The floor of an indoor transport robot's welded frame carries a 13.5 kg battery, power units, posts and covers at 48 M4 fixing points, and locates the upright plates; 400 are needed a year. From the body's centre (x across, y rearward), 8 mm side plates stand at x ±204 to ±212 and 4 mm cross plates start at y −214, −20 and 300; drive wheels 165 mm across and 36 wide sit at x ±242, y 156, with axles 52.5 mm above the pan's underside. Their drive units seat on the side plates' outer faces with 124 mm flanges. Front wheel pairs, 125 mm across and 86 wide with rounded edges, turn on 115 mm axles between 10 mm fork plates, which stand on the pan, set 91 mm apart by a bar; 18 mm spacer rings fill the gap. They sit at x ±185.5, y −280 and must drop out downward, charge terminals pass at x ±22, y 12 to 84, and the surrounding shell measures 546 × 736 mm inside, with 98 mm corners; its lugs, 18 wide and 5 thick, pass the pan's front and rear edges at x ±63 as it comes off downward.

Everything in the frame refers to this sheet, so one laser program cuts every opening and locating slot. I use 4 mm S235: it welds readily and gives an M4 screw 4 mm of thread, so the 48 fixing points need no nuts.

The outline is 542 × 732 mm, 2 mm inside the shell all round. Slots of 24.4 mm take 24 mm tabs on the side and cross plates and set their places before welding. The fork plates have no tabs, so the welding fixture must place them.

The drive-wheel wells are open to the side and 146 mm long. At the pan's top face the tyre is 133 mm long, which leaves over 6 mm at each end. The drive flanges seat at x ±212 and reach 9.5 mm below the pan. With 0.1 mm of play in the slots, a well edge flush with the seats could stand proud and tilt the drive, so the wells' inner edges are cut back to x ±211, and welded only on the inside. Each front well is 91 × 129 mm, crossed by a 119 × 22 mm slot for the axle and its spacer rings. The wheels pass with 2.5 mm at each side, but the spacer rings have no clearance in the well itself: they are 18 mm across and reach the full 91 mm, so they would catch on its edges beside a 16 mm slot, which is enough for the axle alone. The 22 mm slot clears the rings by 2 mm at each side. The strip left at the outer front corner is only 7.6 mm wide.

A 72 × 88 mm window clears the charge terminals. Ventilation slots are 6 mm wide.

CAD program (FreeCAD, mm):

```python
"""Base pan."""

import FreeCAD as App
import Part
from FreeCAD import Vector

LENGTH = 740
WIDTH = 550
CORNER = 100
SIDES = (-1, 1)
SHELL_T = 2


def four(x, y):
    return [(sx * x, sy * y) for sy in SIDES for sx in SIDES]


def pairs(*points):
    return [(side * x, y) for x, y in points for side in SIDES]


def about(centre, points):
    return [(centre[0] + x, centre[1] + y) for x, y in points]


PANEL_SCREWS = four(63, 30)
CAMERA_SIZE = (90, 25, 25)
CAMERA_Y = -360
SHORT_LUG_T = 5
LUG_W = 18
FOOT_REACH = 24
FLOOR_SCREW_INSET = 39
SHELL_FEET = [(-1, 0, -100), (1, 0, -100), (-1, 0, 30), (1, 0, 30), (0, -1, -100), (0, -1, 100), (0, 1, -152), (0, 1, 152)]
FLOOR_POSTS = [(-1, 0, -175), (1, 0, -175), (0, -1, -132), (0, -1, 132), (0, 1, -132), (0, 1, 132)]


def on_wall(lug, inset):
    """A lug (outward x, outward y, place along its wall) gives the point that lies so far inside the outline."""
    nx, ny, along = lug
    return (nx * (WIDTH / 2 - inset), along) if nx else (along, ny * (LENGTH / 2 - inset))


PAN_SCREWS = [on_wall(foot, SHELL_T + FOOT_REACH) for foot in SHELL_FEET]
FLOOR_SCREWS = [on_wall(post, FLOOR_SCREW_INSET) for post in FLOOR_POSTS]
AXLE_Y = 156
OMNI_D = 125
OMNI_W = 43
OMNI_X = 185.5
OMNI_Y = -280
OMNI_SHIM_D = 18  # the spacer rings on the axle
OMNI_SHIM = 2.5
FORK_SPAN = 2 * (OMNI_W + OMNI_SHIM)  # the forks are welded over a setting bar of this length; the chassis is unsprung, so the welding fixture must also hold all wheels in one plane within 0.5
AXLE_PROUD = 2
PAN_T = 4
PAN_INSET = 4
WELL_L = 146
WELL_SETBACK = 1  # keeps the wells' inner edges clear of the drive flanges
OMNI_WELL_L = OMNI_D + 4
TAB_L, TAB_PLAY = 24, 0.2
PLATE_X = 204
PLATE_T = 8
PLATE_TABS = (-150, 0, AXLE_Y, 265)
MOUNT = PLATE_X + PLATE_T
RIB_Y = -214
BULKHEAD_Y = -20
REAR_BULKHEAD_Y = 300
CROSS_TABS = (-150, 150)
FORK_T = 10
OMNI_AXLE_L = FORK_SPAN + 2 * (FORK_T + AXLE_PROUD)
VENT_SLOT, VENT_PITCH, VENT_COUNT, VENTS_AT = (6, 30), 14, 7, [(0, 340), (-120, 160), (120, 160)]
BATTERY_SIZE = (290, 184, 116)
STRAP_Y = (-170, -60)
STRAP_FOOT = 32
STRAP_SCREW_X = BATTERY_SIZE[0] / 2 + STRAP_FOOT - 10
DOCK_Y = 48
DOCK_SCREWS = four(51, 45)
DOCK_WINDOW = (72, 88)
DOCK_SWITCH_AT = (0, 130)
DOCK_SWITCH_D = 18
CONTACTORS = [(122, 62), (175, 62), (-175, 62)]
CONTACTOR_SCREWS = [(0, -27), (0, 27)]
BUS_BARS = [(-105, 46), (82, 46)]
BUS_SCREWS = [(-17, -11), (-17, 33)]
BACKUP_AT = (78, -264)
BACKUP_SCREWS = pairs((41, 0))
SERVO_DRIVES = [(-122, 256), (0, 256), (122, 256)]
SERVO_SCREWS = pairs((51, 0))
SHELF_POSTS = pairs((190, 104), (190, 281))
SPEAKER_AT = (-70, -270)
SPEAKER_SCREWS = pairs((39, 0))
BRACKET_SCREWS = pairs((20, 20))
CAMERA_BACK = CAMERA_Y + CAMERA_SIZE[2]
CAMERA_FOOT_SCREWS = about((0, CAMERA_BACK), BRACKET_SCREWS)
STRAP_BOLTS = pairs(*[(STRAP_SCREW_X, y) for y in STRAP_Y])
PAN_UNITS = [(CONTACTORS, CONTACTOR_SCREWS), (BUS_BARS, BUS_SCREWS), (SERVO_DRIVES, SERVO_SCREWS), ([SPEAKER_AT], SPEAKER_SCREWS), ([BACKUP_AT], BACKUP_SCREWS)]
PAN_UNIT_SCREWS = [p for places, screws in PAN_UNITS for at in places for p in about(at, screws)]
CUT_Z, CUT_H = -1, PAN_T + 2  # cutters stand 1 proud of both faces


def block(length, width, radius=0, at=(0, 0), z=CUT_Z, height=CUT_H):
    """A box centred on a point in plan, with its upright edges rounded."""
    box = Part.makeBox(length, width, height, Vector(at[0] - length / 2, at[1] - width / 2, z))
    if not radius:
        return box
    return box.makeFillet(radius, [e for e in box.Edges if e.BoundBox.ZLength > height / 2])


def window(xs, ys, radius=0):
    """A rectangular cutter between two x and two y."""
    return block(abs(xs[1] - xs[0]), abs(ys[1] - ys[0]), radius, (sum(xs) / 2, sum(ys) / 2))


def holes(d, at):
    return [Part.makeCylinder(d / 2, CUT_H, Vector(x, y, CUT_Z)) for x, y in at]


def vents(at, count):
    """A row of slots that run along y."""
    r = VENT_SLOT[0] / 2
    h = VENT_SLOT[1] / 2 - r
    slots = []
    for i in range(count):
        x, y = at[0] + (i - (count - 1) / 2) * VENT_PITCH, at[1]
        a, b = Vector(x + r, y - h, CUT_Z), Vector(x + r, y + h, CUT_Z)
        c, d = Vector(x - r, y + h, CUT_Z), Vector(x - r, y - h, CUT_Z)
        wire = Part.Wire([
            Part.LineSegment(a, b).toShape(),
            Part.Arc(b, Vector(x, y + h + r, CUT_Z), c).toShape(),
            Part.LineSegment(c, d).toShape(),
            Part.Arc(d, Vector(x, y - h - r, CUT_Z), a).toShape(),
        ])
        slots.append(Part.Face(wire).extrude(Vector(0, 0, CUT_H)))
    return slots


def tab_slots(along, across, thickness, lengthwise):
    long, wide = (along - TAB_L / 2 - TAB_PLAY, along + TAB_L / 2 + TAB_PLAY), (across - TAB_PLAY / 2, across + thickness + TAB_PLAY / 2)
    return window(*((wide, long) if lengthwise else (long, wide)))


def inner_face(side, x, thickness):
    """The lower x of a plate that stands from x outward on that side."""
    return x if side > 0 else -x - thickness


pan = block(WIDTH - 2 * PAN_INSET, LENGTH - 2 * PAN_INSET, CORNER - PAN_INSET, z=0, height=PAN_T)
cuts = []
for side in SIDES:
    cuts.append(window((side * (MOUNT - WELL_SETBACK), side * WIDTH), (AXLE_Y - WELL_L / 2, AXLE_Y + WELL_L / 2), 5))
    cuts.append(window((side * OMNI_X - FORK_SPAN / 2, side * OMNI_X + FORK_SPAN / 2), (OMNI_Y - OMNI_WELL_L / 2, OMNI_Y + OMNI_WELL_L / 2), 12))
    cuts.append(block(OMNI_AXLE_L + 4, OMNI_SHIM_D + 4, 2, (side * OMNI_X, OMNI_Y)))  # wheels, axle and spacer rings come out downward
    for y in PLATE_TABS:
        cuts.append(tab_slots(y, inner_face(side, PLATE_X, PLATE_T), PLATE_T, True))
for x in CROSS_TABS:
    for y in (BULKHEAD_Y, REAR_BULKHEAD_Y):
        cuts.append(tab_slots(x, y, PAN_T, False))
    cuts.append(tab_slots(x / 2, RIB_Y, PAN_T, False))
cuts.append(block(*DOCK_WINDOW, 8, (0, DOCK_Y)))
for at in VENTS_AT:
    cuts += vents(at, VENT_COUNT)
cuts += vents(SPEAKER_AT, 3)
for at in four(PANEL_SCREWS[0][0], LENGTH / 2):
    cuts.append(block(LUG_W + 6, 2 * (SHELL_T + SHORT_LUG_T + 2), 3, at))  # the panels' lugs pass as the shell is let down
cuts += holes(4, PAN_SCREWS + FLOOR_SCREWS + STRAP_BOLTS + SHELF_POSTS + about((0, DOCK_Y), DOCK_SCREWS) + PAN_UNIT_SCREWS + CAMERA_FOOT_SCREWS)
cuts += holes(DOCK_SWITCH_D + 0.4, [DOCK_SWITCH_AT])

result = pan.cut(cuts).removeSplitter()
Part.show(result)
```
